A rover's side pod turns ±20° on a hollow steel trunnion, and this part keeps the pod from sliding out and shuts the trunnion's bore against water. From the trunnion's end face, 80 mm across with six M6 threads on a 67.5 mm circle, the bore is 56 mm for 10 mm of depth; a plastic thrust washer 100 mm across surrounds the trunnion just behind that face, plates 120 mm apart stand on either side, and an angle sensor 14.6 mm beyond the face reads a 6 × 3 mm magnet at 47 mm radius. An M40 × 1.5 cable gland with a 10 mm thread and a 46 mm hexagon screws in on the axis, sideways slides pull outward with about 2.5 kN, and 50 are needed a year.

Everything here is round about one axis, so I turn it from S355 and zinc plate it.

A 110 mm flange covers the whole 100 mm washer and leaves 5 mm to each plate. It is 12 mm thick, which stops 2.6 mm short of the sensor. The pull of 2.5 kN spreads over six M6 screws, about 0.4 kN each.

An 8 mm long pilot, 55.9 mm across, centres the collar in the trunnion. Its groove leaves 1.5 mm to the bore for a 2 mm O-ring, which is squeezed by a quarter. The gland's thread runs through flange and pilot, so its 10 mm is fully held.

The gland's hexagon is 53 mm over its corners and clears the screw heads by about 2 mm. The magnet's pocket is 3 mm deep, outside those heads, so the magnet lies flush.

CAD program (build123d, mm):

```python
"""Pivot collar. Keeps the pod on, and shuts the trunnion's bore with an O-ring and a gland."""

from build123d import *

Z = Vector(0, 0, 1)
DOWN = (Align.CENTER, Align.CENTER, Align.MAX)
CLEAR = {3: 3.4, 4: 4.5, 5: 5.5, 6: 6.6, 8: 9, 10: 11, 12: 12.5, 16: 16.5, 22: 22.5}
LEAD_IN = 0.8
O_GROOVE = 2.65
O_DEEP = 1.5
TRUNNION_MOUTH = 56
COLLAR_D, COLLAR_T, COLLAR_PCD, COLLAR_GROOVE, MAGNET_R = 110, 12, 67.5, -5.5, 47
COLLAR_OUTSIDE = [(TRUNNION_MOUTH - 0.1, -8, 0), (COLLAR_D, 0, COLLAR_T)]
PIVOT_GLAND = 40


def polar(radius, angle):
    return Vector(radius, 0).rotate(Axis.Z, angle)


def circle_of(diameter, count, z=0, start=0):
    return [Pos(polar(diameter / 2, start + 360 * k / count) + Z * z) for k in range(count)]


def outline(points, radius=0):
    with BuildSketch() as shape:
        with BuildLine():
            Polyline(*points, close=True)
        make_face()
        if radius:
            fillet(shape.vertices(), radius)
    return shape.sketch


def holes(places, diameter, depth):
    with Locations(*places):
        Cylinder(diameter / 2, depth, align=DOWN, mode=Mode.SUBTRACT)


def stepped(steps, inside=False):
    """(radius, z) along steps of (diameter, from, to), with a lead-in on each outer corner."""
    sign, points = -1 if inside else 1, []
    for k, (diameter, start, end) in enumerate(steps):
        r, eased = diameter / 2, diameter / 2 - sign * LEAD_IN
        proud = [not 0 <= n < len(steps) or sign * (diameter - steps[n][0]) > 2 * LEAD_IN for n in (k - 1, k + 1)]
        points += [(eased, start), (r, start + LEAD_IN)] if proud[0] else [(r, start)]
        points += [(r, end - LEAD_IN), (eased, end)] if proud[1] else [(r, end)]
    return points


def turned(outside, bore=None):
    """Revolves a stepped outside round a stepped bore, or a plain one given by its diameter."""
    start, end = outside[0][1], outside[-1][2]
    bore = [(bore, start, end)] if isinstance(bore, (int, float)) else bore
    inside = stepped(bore, True) if bore else [(0, start), (0, end)]
    revolve(Plane.XZ * outline(stepped(outside) + inside[::-1]), Axis.Z)


def groove(root, start, end, outside):
    revolve(Plane.XZ * outline([(root / 2, start), (outside / 2, start), (outside / 2, end), (root / 2, end)]), Axis.Z, mode=Mode.SUBTRACT)


def o_groove(bore, start):
    """Root, from and to of the O-ring's groove in the pilot for this bore."""
    return bore - 2 * O_DEEP, start, start + O_GROOVE


with BuildPart() as collar:
    turned(COLLAR_OUTSIDE)
    Hole(PIVOT_GLAND / 2)
    groove(*o_groove(TRUNNION_MOUTH, COLLAR_GROOVE), TRUNNION_MOUTH)
    holes(circle_of(COLLAR_PCD, 6, COLLAR_T, 30), CLEAR[6], COLLAR_T)
    holes([Pos(MAGNET_R, 0, COLLAR_T)], 6.1, 3)

result = collar.part
```
